Seen from outside, the figure's elbow is a grey barrel, 38 mm wide, Ø54 in the middle and Ø42 at its ends. A 9 mm slice in the middle belongs to the forearm and turns with it. You design the fixed rest, one piece for each side, and both sides must take the same piece.

From the middle plane and the pivot's axis: the fork's cheek ends at 11 mm. It has a Ø43 head and a 19 mm neck toward the upper arm, and M3 threads 13 mm either side of the pivot, along the arm. On one side a slider, 28 mm across the arm and 18 along it, stands out to 11.5 mm, with Ø16 springs on it up to 19 mm. The other side has an M6 nut and washer. An end cap with a Ø34 spigot, 1.5 mm long, closes the barrel.

No finger may enter between fixed and turning parts. Sixteen a year.

The cover carries no load and has an awkward inside, which suits PA12 sintered from powder and painted.

It starts 5 mm from the middle plane, so a seam of 0.5 mm remains beside the turning slice, too narrow for any finger. It ends at 19 mm, flush with the barrel's end.

Inside, a pocket follows the cheek's head and neck with 0.3 mm of play and bottoms on the cheek at 11 mm. The outer rim left round the head is 3 to 5 mm thick.

To make one piece serve both sides, each has the slider's recess, to 11.9 mm, and a Ø18 hole. That hole clears the springs on one side and the nut on the other.

The M3 screws pass through 3.4 mm holes into the cheek. A Ø34.6 recess, 1.5 mm deep, centres the end cap.

The model, in FreeCAD:

```python
"""Elbow cover. One on each cheek of the fork."""

import math

import FreeCAD as App
import Part
from FreeCAD import Vector

SEAM = 0.5
GAP = 0.3  # play of printed pieces, on each side
CLEAR = {3: 3.4, 4: 4.5, 5: 5.5, 6: 6.6}  # clearance holes
INLAY = 1.5  # depth of the end cap's recess
ELBOW_SPRING = (16, 8.2, 0.9, 1.08, 1.25)  # 680 N as fitted: at a friction of 0.18 the friction washers beside the turning slice hold 2.4 N m, and 1.8 after 0.3 of wear
ELBOW_STACK = 7
ELBOW = 54
ELBOW_END = 42
ELBOW_W = 38
ELBOW_CAP_SPIGOT = 34
KNUCKLE_FACE = 30
KNUCKLE = 43
KNUCKLE_NECK = 19
NECK_FILLET = 5
TONGUE_T = 9
FRICTION_T = 1.5
FORK_W = 22
FORK_GAP = TONGUE_T + 2 * FRICTION_T
PIVOT_LONG = 30
SPRING_ROOM = 18
COVER_SCREWS = 26
PRESSER = (28, 18)  # oblong, so that it slides in one cheek but can't turn; it passes the springs' force to the washers
PRESSER_LONG = PIVOT_LONG - (FORK_W + FORK_GAP) / 2 - ELBOW_STACK * ELBOW_SPRING[3]  # the nut seats on the bolt's shoulder, which sets the springs


def crown(half, rise):
    """Radius of an arc of that half chord and rise."""
    return (half**2 + rise**2) / (2 * rise)


X = Vector(1, 0, 0)


def knuckle_outline(play=0):
    """A round head on a neck, under the nose."""
    r = KNUCKLE / 2 + play
    neck = KNUCKLE_NECK / 2 + play
    fillet = NECK_FILLET - play
    # centre of the fillet between head and neck
    cy = neck + fillet
    cz = math.sqrt((r + fillet) ** 2 - cy**2)
    turn = math.atan2(cz, cy) / 2
    t = r / (r + fillet)

    def side(s):
        top = Vector(0, s * neck, KNUCKLE_FACE)
        start = Vector(0, s * neck, cz)
        mid = Vector(0, s * (cy - fillet * math.cos(turn)), cz - fillet * math.sin(turn))
        end = Vector(0, s * cy * t, cz * t)
        return top, start, mid, end

    top1, start1, mid1, end1 = side(1)
    top2, start2, mid2, end2 = side(-1)
    edges = [
        Part.LineSegment(top1, start1).toShape(),
        Part.Arc(start1, mid1, end1).toShape(),
        Part.Arc(end1, Vector(0, 0, -r), end2).toShape(),
        Part.Arc(end2, mid2, start2).toShape(),
        Part.LineSegment(start2, top2).toShape(),
        Part.LineSegment(top2, top1).toShape(),
    ]
    return Part.Face(Part.Wire(edges))


def presser_outline(play=0):
    r = (PRESSER[1] + play) / 2
    long = (PRESSER[0] + play) / 2
    y = long - r
    edges = [
        Part.LineSegment(Vector(0, -y, -r), Vector(0, y, -r)).toShape(),
        Part.Arc(Vector(0, y, -r), Vector(0, long, 0), Vector(0, y, r)).toShape(),
        Part.LineSegment(Vector(0, y, r), Vector(0, -y, r)).toShape(),
        Part.Arc(Vector(0, -y, r), Vector(0, -long, 0), Vector(0, -y, -r)).toShape(),
    ]
    return Part.Face(Part.Wire(edges))


def elbow_barrel(start, end):
    """A slice of the crowned barrel, between two places along the pivot."""
    radius = crown(ELBOW_W / 2, (ELBOW - ELBOW_END) / 2)

    def rim(x):
        return Vector(x, 0, ELBOW / 2 - radius + math.sqrt(radius**2 - x**2))

    a, b = Vector(start, 0, 0), Vector(end, 0, 0)
    edges = [
        Part.LineSegment(a, b).toShape(),
        Part.LineSegment(b, rim(end)).toShape(),
        Part.Arc(rim(end), rim((start + end) / 2), rim(start)).toShape(),
        Part.LineSegment(rim(start), a).toShape(),
    ]
    return Part.Face(Part.Wire(edges)).revolve(Vector(0, 0, 0), X, 360)


half = ELBOW_W / 2
cover = elbow_barrel(TONGUE_T / 2 + SEAM, half)
cover = cover.cut(knuckle_outline(GAP).extrude(X * (FORK_W / 2)))
cover = cover.cut(presser_outline(2 * GAP).extrude(X * (FORK_GAP / 2 + PRESSER_LONG + SEAM)))
cover = cover.cut(Part.makeCylinder(SPRING_ROOM / 2, ELBOW_W, Vector(0, 0, 0), X))
for s in (-1, 1):
    cover = cover.cut(Part.makeCylinder(CLEAR[3] / 2, ELBOW_W, Vector(0, 0, s * COVER_SCREWS / 2), X))
cover = cover.cut(Part.makeCylinder(ELBOW_CAP_SPIGOT / 2 + GAP, INLAY, Vector(half - INLAY, 0, 0), X))

result = cover.removeSplitter()
Part.show(result)
```
